Inside a robot joint, cables run through a motor shaft that spins at 4,160 rpm. Something must keep them off it, and must also bring the output's angle back to the sensors at the rear. One part does both.

Along the axis, from the front end of its seat in the output flange:
- Output flange: Ø25.00 bore from 0 to 14. The part turns with it and must not slip or creep.
- Motor shaft: Ø28 bore from 27 to 146.9.
- Code ring: 25.02 mm bore, from 147.9 to 156.5, held by a set screw.
- Ball bearing 25 × 32 × 4, from 156.5 to 160.5.

Inside lie two 3.4 mm power leads and a 3 mm bus cable. They twist by up to a full turn either way, and their plugs, 8.3 mm across, must pass. The only torque is the small bearing's friction. Yearly need: 1,000.

With almost no torque to carry, this part is governed by clearance. A Ø26 tube leaves 1 mm all round inside the spinning shaft, and a 2 mm wall leaves a 22 mm bore for leads and plugs.

Stainless 304 tube of 26 × 2 needs no coating that twisting cables could rub off. Its drawn surface stays as it is over most of the length; only the two ends are skimmed on the lathe.

The front end is turned to Ø25.04 over 15 mm. Pressed into the Ø25.00 bore, it has 0.04 mm of interference, so the angle at the rear follows the output. The rear end is Ø25.01 for code ring and bearing, and the step up to Ø26 is the ring's stop. Both ends keep a 1.5 mm wall, enough for the set screw to bear on. The edges of the bore are broken, so that they don't cut the leads. The whole is 160.5 mm long.

The part in build123d (millimetres):

```python
"""Large cable tube. Its front end lies at z = -109, and z runs toward the rear."""

import math
from collections import namedtuple
from build123d import *

EDGE = 0.3  # broken edge
SPIGOT_SLIP = 0.05
CLOSE = 0.01  # play on the diameter of the small seats that centre a wave generator, a bearing or a code ring
BOND, CLOSE_BOND = 0.1, 0.02  # off a bonded seat's diameter, and on a bonded bearing's
PRESS = 0.04  # on the diameter of a pressed tube or sleeve
TIGHT = 0.01
BAND_SEAT = 3  # below the barrel's radius
CORD_STEP = 2
LUG_W = 10
CHEEK_T = 9
CHEEK_TIP = 3
BEARING_W, THIN_BEARING_W = 7, 4  # 68 and 67 series
BEARINGS = {  # bore, outside, width, grams
    6808: (40, 52, BEARING_W, 33), 6807: (35, 47, BEARING_W, 29), 6806: (30, 42, BEARING_W, 24), 6805: (25, 37, BEARING_W, 22), 6804: (20, 32, BEARING_W, 18),
    6705: (25, 32, THIN_BEARING_W, 7), 6704: (20, 27, THIN_BEARING_W, 6), 6701: (12, 18, THIN_BEARING_W, 3)}
DECK = 9.5
CODE_RING_H, CODE_GAP = 4, 0.6
READ_HEAD = (7, 18, 4)
CARRIER_T = 5
HEAT_PAD = 0.5
FLANGE_WEB = 4
BUSH_T = 2
BARB, BARB_LIP, BARB_PLAY = 0.25, 0.8, 0.05  # the bush catches behind a lip of its seat
SUPPLY_AMPS = 40
Plug = namedtuple("Plug", "name ways pitch width depth socket mated amps")
PLUS, MINUS = (Plug(pole, 1, 0, width, depth, 5, 8, SUPPLY_AMPS) for pole, width, depth in (("Plus", 8, 5.5), ("Minus", 7.5, 6)))
HEAVY_MOTOR, LIGHT_MOTOR = Plug("Heavy motor", 3, 5, 18, 8, 9, 13, 40), Plug("Light motor", 3, 3.5, 13, 6, 6, 9, 12)
PAIR, BUS, SENSOR, SIGNAL = (Plug(use, n, 1.25, 1.25 * n + 3.25, 4.25, 4.05, 7.3, 1) for use, n in (("Pair", 2), ("Bus", 5), ("Sensor", 6), ("Signal", 8)))  # JST GH


class Drive:
    """The electronics under a cap: one size for J1 to J3, one for the wrist"""

    def __init__(d, k):
        d.name = ("Arm", "Wrist")[k]
        d.amps = (36, 10)[k]  # r.m.s. in a phase at the gear's peak torque
        d.chain_amps = (SUPPLY_AMPS, 32)[k]  # peak through the first board of its size, for itself and all beyond it
        d.r, d.hole_r, d.screw_r = ((46, 9, 41), (35, 7, 31))[k]
        d.foot_r, d.room_r, d.window = ((45, 37.5, 32), (34.6, 27.5, 26))[k]  # of the carrier
        d.notch_w, d.notch_y = ((26, 38), (24, 28))[k]
        d.output_ring_r, d.motor_ring_r = ((23, 33), (16, 24.5))[k]
        d.output_track, d.motor_track = ((20, 29), (13.5, 21))[k]
        d.power_d, d.phase_d = ((3.4, 2.6), (2.6, 1.5))[k]  # PTFE over 4 and 2.5 mm2, and over 2.5 and 0.75 mm2
        d.clip_y = (-16, -13)[k]
        d.motor_plug = (HEAVY_MOTOR, LIGHT_MOTOR)[k]
        row, tube, neck = d.notch_y - 6, (-24, -21)[k], (18, 13)[k]
        d.sockets = {  # plug, x, y, turn
            "tube plus": (PLUS, tube, 8.5, 90),
            "tube minus": (MINUS, tube, 0, 90),
            "tube bus": (BUS, tube, -9.5, 90),
            "neck plus": (PLUS, neck, 2, 90),
            "neck minus": (MINUS, neck, -6.5, 90),
            "neck bus": (BUS, neck - 4, -14, 0),
            "motor": (d.motor_plug, 0, (28, 21)[k], 0),
            "thermistor": (PAIR, *((29, 18), (20, 14.5))[k], 0),
            "output encoders": (SENSOR, -10, -row, 0),
            "brake": (PAIR, 0, -row, 0),
            "motor encoder": (SENSOR, 10, -row, 0),
        }


ARM_DRIVE, WRIST_DRIVE = Drive(0), Drive(1)


class Size:
    """One size of joint module: large (J1, J2), elbow (J3) or wrist (J4 to J6)."""

    def __init__(s, k):
        s.name = ("Large", "Elbow", "Wrist")[k]
        s.r = (75, 60, 46)[k]
        s.barrel = (104, 100, 80)[k]
        s.neck = (94, 75, 61)[k]
        s.band = (13, 12, 10)[k]
        s.strip_h, s.strip_end = ((7, 11), (6, 7), (4.5, 3))[k]
        s.cap_edge = (9.5, 8.5, 8)[k]
        s.cap_screw_x = (77.5, 59.5, 46.5)[k]
        s.speed = (155, 230, 270)[k]

        s.spigot_d = (134, 104, 78)[k]
        s.floor_d, s.floor_t = ((110, 9), (84, 8), (60, 7))[k]
        s.link_m, s.link_length, s.link_count = ((4, 12, 32), (4, 12, 16), (3, 10, 16))[k]
        s.screw_ring = (5.7, 5.5, 4.5)[k]  # over a socket's floor
        s.dowel_d, s.dowel_r = ((4, 61), (4, 46.5), (3, 34))[k]

        s.gear, s.ratio = ((32, 160), (25, 100), (17, 100))[k]  # hat-type strain-wave unit
        s.rated, s.peak = ((281, 484), (140, 204), (51, 70))[k]
        s.gear_d, s.gear_h, s.brim = ((142, 45, 3), (110, 37.5, 2.5), (80, 29, 2))[k]
        s.spline_d, s.spline_h = ((110, 20), (85, 15), (60, 12))[k]
        s.cam_d, s.race_d = ((80, 116), (62, 90), (43, 64))[k]
        s.outer_circle, s.inner_circle = ((132, 100), (102, 77), (74, 54))[k]
        s.gear_m, s.gear_length, s.gear_sunk = ((5, 35, 5.5), (4, 30, 4.5), (3, 25, 3.5))[k]
        s.cam_m, s.cam_length, s.cam_count, s.cam_circle = ((3, 10, 6, 34), (3, 10, 6, 29), (2.5, 8, 4, 20))[k]
        s.cam_web = (4, 4, 3)[k]
        s.hub_d, s.hub_seal_d, s.hub_seal_w = ((32, 42, 5), (28, 37, 4), (18, 26, 4))[k]
        s.sleeve_bore = (29, 25, 15.6)[k]
        s.output_seal_w, s.shaft_seal_w = ((12, 6), (10, 6), (8, 5))[k]

        s.motor_peak, s.torque_per_amp, s.brake_torque = ((6, 0.12, 4), (3, 0.12, 2.4), (1, 0.1, 0.7))[k]
        s.stator_d, s.stack, s.rotor_d = ((115, 30, 68), (85, 25, 52), (60, 20, 37))[k]  # the front bearing goes in through the stator
        s.motor_floor = (-43, -45, -36)[k]
        s.front_d, s.rear_d, s.ring_d, s.shaft_bore = ((40, 35, 32, 28), (35, 30, 27, 23), (25, 20, 18, 15))[k]
        s.front_bearing, s.rear_bearing, s.tube_bearing = ((6808, 6807, 6705), (6807, 6806, 6704), (6805, 6804, 6701))[k]
        s.clip_groove, s.clip_w, s.clip_t = ((39, 2.3, 1.5), (34, 2.3, 1.5), (24.2, 1.75, 1.2))[k]  # SW snap ring
        s.tube_d, s.tube_bore = ((26, 22), (21, 18), (13, 10))[k]
        s.plate_t = (14, 12, 11)[k]
        s.plate_m, s.plate_length, s.plate_circle = ((5, 20, 130), (4, 16, 100), (3, 16, 77))[k]
        s.lead_r = (48, 36, 25.5)[k]
        s.brake_d, s.brake_h, s.brake_circle, s.brake_length = ((74, 24, 66, 25), (68, 18, 60, 20), (54, 15, 46, 16))[k]
        s.leg, s.leg_screw = ((38, 45), (33, 40), (28, 35))[k]
        s.loop_depth = (42, None, 32)[k]  # of the harness in the well, behind a neck that turns
        s.drive = (ARM_DRIVE, ARM_DRIVE, WRIST_DRIVE)[k]
        s.tube_lead_d = (ARM_DRIVE, WRIST_DRIVE, WRIST_DRIVE)[k].power_d  # the elbow's tube feeds only the wrist
        s.grams = {part: g[k] for part, g in dict(
            flexspline=(260, 125, 50), outer=(800, 400, 160), inner=(620, 300, 110), spline=(610, 290, 100), cam=(420, 190, 70),
            stator=(1250, 600, 250), rotor=(400, 190, 70), brake=(480, 290, 140), disc=(60, 40, 20),
            spring=(1.6, 1.4, 1.1), clip=(3.4, 3, 1.3)).items()}

        s.spline_bore = s.cam_d + 1.6
        s.seat_r, s.collar = s.r - BAND_SEAT, s.neck - s.floor_t
        s.output = -s.barrel - s.band  # face of the output flange
        s.gear_seat = -s.barrel + s.gear_h
        s.shaft_front = -s.barrel + s.spline_h + 2
        s.stack_from, s.front_bearing_at = s.motor_floor + 6, s.motor_floor - BEARING_W
        s.cam_seat_d, s.groove_w = s.front_d - CLOSE, s.clip_t + 0.1
        s.front_seat_d, s.rear_seat_d = BEARINGS[s.front_bearing][1], BEARINGS[s.rear_bearing][1]
        s.rotor_seat_d, s.brake_seat_d, s.flats = s.front_d + 1, s.rear_d - 0.5, s.ring_d + 0.3
        s.tube_seat_d, s.stator_seat_d, s.bearing_seat_d = BEARINGS[s.tube_bearing][0], s.stator_d + BOND, s.front_seat_d + CLOSE_BOND
        s.spigot_r, s.o_ring_d = (s.spigot_d - SPIGOT_SLIP) / 2, s.spigot_d - 2 * CORD_STEP
        s.hub_end = -s.barrel + s.hub_seal_w + 4
        s.bush_at, s.bush_d, s.tube_at = s.output + FLANGE_WEB, s.tube_bore + 2 * BUSH_T, s.output + FLANGE_WEB + 2 * BUSH_T
        s.barb_at, s.barb_groove_d = s.bush_at + BARB_LIP + BARB_PLAY, s.bush_d + 2 * (BARB + BARB_PLAY)
        s.ceiling = DECK + s.leg  # underside of the carrier's plate
        s.ring_top = s.ceiling - READ_HEAD[2] - CODE_GAP
        s.shaft_rear = s.ring_top - CODE_RING_H - 1
        s.board = s.ceiling + CARRIER_T + HEAT_PAD
        s.lug_x, s.lug_top = s.cap_screw_x - LUG_W / 2, s.r - 11
        s.plate_flat, s.drop = s.lug_x - 3, s.lug_x + 4  # the harness drops past the rear plate's flat
        s.cheek_x, s.cheek_y = 0.6 * s.r, s.seat_r - CHEEK_T
        s.cheek_h = math.sqrt(s.seat_r ** 2 - (s.cheek_y + CHEEK_TIP) ** 2)
        s.back_screw = s.plate_t - 4.5
        s.seals = {"output": (s.spline_d, s.gear_d, s.output_seal_w), "shaft": (s.front_d, s.front_seat_d, s.shaft_seal_w), "hub": (s.hub_d, s.hub_seal_d, s.hub_seal_w)}


LARGE, ELBOW, WRIST = SIZES = Size(0), Size(1), Size(2)


def chamfered(corners):
    """A closed outline from corners (r, z) or (r, z, chamfer)."""
    points = []
    for before, (r, z, *cut), after in zip(corners[-1:] + corners[:-1], corners, corners[1:] + corners[:1]):
        for other in (before, after) if cut else ():
            share = cut[0] / math.dist((r, z), other[:2])
            points.append((r + (other[0] - r) * share, z + (other[1] - z) * share))
        points += [] if cut else [(r, z)]
    return points


def section(corners):
    """Half the section of a round piece."""
    with BuildSketch(Plane.XZ) as half:
        with BuildLine():
            Polyline(*chamfered(corners), close=True)
        make_face()
    return half.sketch


def cable_tube_outline(s):
    """One end is pressed in the output flange, the other carries the code ring and a bearing"""
    inside, front, rear, outside = s.tube_bore / 2, (s.tube_seat_d + PRESS) / 2, (s.tube_seat_d + TIGHT) / 2, s.tube_d / 2
    start, collar, shoulder, end = s.tube_at, s.hub_end + 1, s.ring_top - CODE_RING_H, s.ceiling + THIN_BEARING_W
    return [(inside, start, 0.2), (front, start, EDGE), (front, collar), (outside, collar), (outside, shoulder), (rear, shoulder), (rear, end, EDGE), (inside, end, EDGE)]


s = LARGE

with BuildPart() as tube:
    revolve(section(cable_tube_outline(s)), Axis.Z)

result = tube.part
```
